At the top front of a clean bench, a rail joins the two side walls. The roof's front edge and the top of a removable service panel are screwed to it. We build 400 benches a year, with one rail each.

The datum is the line where the roof's underside meets the panel's rear face. These planes enclose 96.5°, with the rail inside the angle.

- Walls: 831 mm apart.
- Roof: M4 screws at 0 and ±390 mm from the centre, 14.8 mm behind the line. It rests about 30 N on the rail.
- Panel: M4 screws at ±130 and ±390 mm, 39.7 mm down the slope. Its top edge is 30.7 mm down.
- Nobody can hold a nut behind the rail.
- The roof and the panel are earthed through their screws.
- Two cable bundles, up to 6.5 mm thick, pass forward above the panel, 240 and 280 mm right of centre.
- A filter pan begins 74 mm behind the line.

Two seats at 96.5° to each other suggest a simple angle: one strip of 1.2 mm DC01 steel, laser cut and folded once by 83.5°. Its ends are welded to the walls, and it is powder coated afterwards. The seven screw seats and their threads are masked from the powder, because bare metal there earths the roof and the panel.

The roof flange is 24 mm deep. That leaves 9.2 mm of steel behind the centres of the roof screws and stays well clear of the filter pan. The sloping leg is 50 mm long, so it runs 10.3 mm past the panel screws and backs the panel over 19 mm.

The leg also carries the roof. With 30 N spread over 831 mm, the moment is 30 x 831 / 8 = 3,100 N mm. Over the leg's 500 mm³ that is about 6 MPa.

Seven 5.4 mm holes take M4 clinch nuts, so every screw goes in from outside. Two 16 mm holes take cable grommets. They lie 17.7 mm down the slope, between the bend and the panel's top edge, so the panel comes off without disturbing the cables.

The part in CadQuery (millimetres):

```python
"""Head rail, drawn where it sits in the cabinet.

x = 0 is the cabinet's middle, y = 0 its back and z = 0 the floor; x runs right, y to the back and z up.
The brief's datum line lies at y = edge (-593.2) and z = EAVE (1583.8).
The posts are the leaning fronts of the side walls.
"""

from math import cos, radians, sin, tan
import cadquery as cq

T = 1.2  # sheet; the inside radius of every bend is one thickness
HALF, POST, DEPTH, BASE, TOP, LEAN = 495.5, 80, 725, 650, 1585, 6.5
INNER, EAVE = HALF - POST, TOP - T
# the leaning front: x across, y up the posts, normal out of the cabinet
FACE = cq.Plane(origin=(0, -DEPTH, BASE), xDir=(1, 0, 0), normal=(0, -cos(radians(LEAN)), sin(radians(LEAN))))
PANEL_N = 24
PANEL_HIGH = 912


def front_y(z, n=0):
    """The y of the plane n behind the posts' faces, at height z."""
    return -DEPTH + (z - BASE) * tan(radians(LEAN)) + n / cos(radians(LEAN))


ROOF_FRONT = [(x, front_y(EAVE, PANEL_N) + 16) for x in (-390, 0, 390)]
PANEL_TOP = [(x, PANEL_HIGH - 9) for x in (-390, -130, 130, 390)]
GROMMETS = [(x, 925) for x in (240, 280)]
CLINCH_M4 = 5.4
GROMMET_HOLE = 16
FLANGE, LEG = 24, 50

edge = front_y(EAVE, PANEL_N + T)
lean = radians(LEAN)
foot = (edge - LEG * sin(lean), EAVE - LEG * cos(lean))
inside = (edge + T * tan(radians(90 - LEAN) / 2), EAVE - T)

# the folded section, run across the cabinet
rail = (
    cq.Workplane("YZ")
    .polyline([
        (edge, EAVE),
        foot,
        (foot[0] + T * cos(lean), foot[1] - T * sin(lean)),
        inside,
        (edge + FLANGE, EAVE - T),
        (edge + FLANGE, EAVE),
    ])
    .close()
    .extrude(INNER, both=True)
    .edges(cq.selectors.NearestToPointSelector((0, edge, EAVE)))
    .fillet(2 * T)
    .edges(cq.selectors.NearestToPointSelector((0, *inside)))
    .fillet(T)
)

# M4 clinch nuts under the roof and behind the service panel
rail = rail.cut(
    cq.Workplane("XY", origin=(0, 0, EAVE))
    .pushPoints(ROOF_FRONT)
    .circle(CLINCH_M4 / 2)
    .extrude(3, both=True)
)
front = cq.Workplane(FACE).workplane(offset=-(PANEL_N + T))
rail = rail.cut(front.pushPoints(PANEL_TOP).circle(CLINCH_M4 / 2).extrude(3, both=True))

# grommets
rail = rail.cut(front.pushPoints(GROMMETS).circle(GROMMET_HOLE / 2).extrude(3, both=True))

result = rail
```
